Each leg of a high-voltage transformer has a secondary coil of 360 turns, and this part carries one. The whole coil is later cast in epoxy under vacuum.

- Wire: litz, 30 strands of 0.1 mm. Copper may fill at most 0.4 of the winding space.
- Voltage: 5 kV rms along the coil, 20 to 40 kHz.
- It slides over an inner tube with 45.8 mm seats and stops on a 52 mm shoulder, the datum.
- An earthed screen, 41 mm in diameter, lies inside.
- One ferrite yoke is 93 mm from the datum, beyond the far end; the other is 3 mm behind the datum.
- To earth, the end at the datum reaches 5 kV and the far end 10 kV.
- The next leg is 70 mm away, centre to centre; keep within 64 mm diameter.
- About 115 °C in service.
- 600 a year.

Five kilovolts in one plain layer stack would put high voltage between neighbouring turns, so I split the coil into six grooves of 60 turns, 833 V each. Every groove starts at its floor, so wires at equal depth on either side of a 2 mm rib differ by 833 V, or 0.6 kV/mm at the peak.

A groove is 10.5 mm wide and 4 mm deep. Sixty turns hold 14.1 mm² of copper in 42 mm², a fill of 0.34.

The body is 60 mm in diameter and 90 mm long, with a 46 mm bore that slides on the seats. It leaves 3 mm of wall under the wire. The cheek at the datum is 4 mm thick, and the one at the 10 kV end 13 mm, to keep the wire away from the yokes: 7 mm at 5 kV and 16 mm at 10 kV.

Glass-epoxy bonds to the casting resin and stands the heat. It is turned from tube. One milled slot, 6 mm wide and down to the groove floors, takes the wire from groove to groove.

The model, in CadQuery:

```python
"""Secondary bobbin. Its datum face is at z = -43.5, its 10 kV end at z = 46.5."""

import cadquery as cq

BOBBIN_L = 93
SHOULDER_L = 3
SECTIONS = 6
SECTION_W = 10.5
RIB_T = 2
CHEEK_T = 4
CROSSOVER_W = 6
SECONDARY_BORE = 46
SECONDARY_BARREL = 52
SECTION_D = 60
SECONDARY_L = BOBBIN_L - SHOULDER_L
SECTION_Z = [-BOBBIN_L / 2 + SHOULDER_L + CHEEK_T + SECTION_W / 2 + k * (SECTION_W + RIB_T) for k in range(SECTIONS)]
BESIDE = (True, False, False)


def ring(d, bore, length):
    return cq.Workplane("XY", origin=(0, 0, -length / 2)).circle(d / 2).circle(bore / 2).extrude(length)


def make_secondary_winding():
    return ring(SECTION_D, SECONDARY_BARREL, SECTION_W)


bobbin = ring(SECTION_D, SECONDARY_BORE, SECONDARY_L).translate((0, 0, SHOULDER_L / 2))
for z in SECTION_Z:
    bobbin = bobbin.cut(make_secondary_winding().translate((0, 0, z)))

# through cheeks and ribs: the wire enters each section at its floor
crossover = cq.Workplane("XY", origin=(0, SECONDARY_BARREL / 2, -BOBBIN_L / 2)).box(
    CROSSOVER_W, SECTION_D, BOBBIN_L, centered=BESIDE
)

result = bobbin.cut(crossover)
```
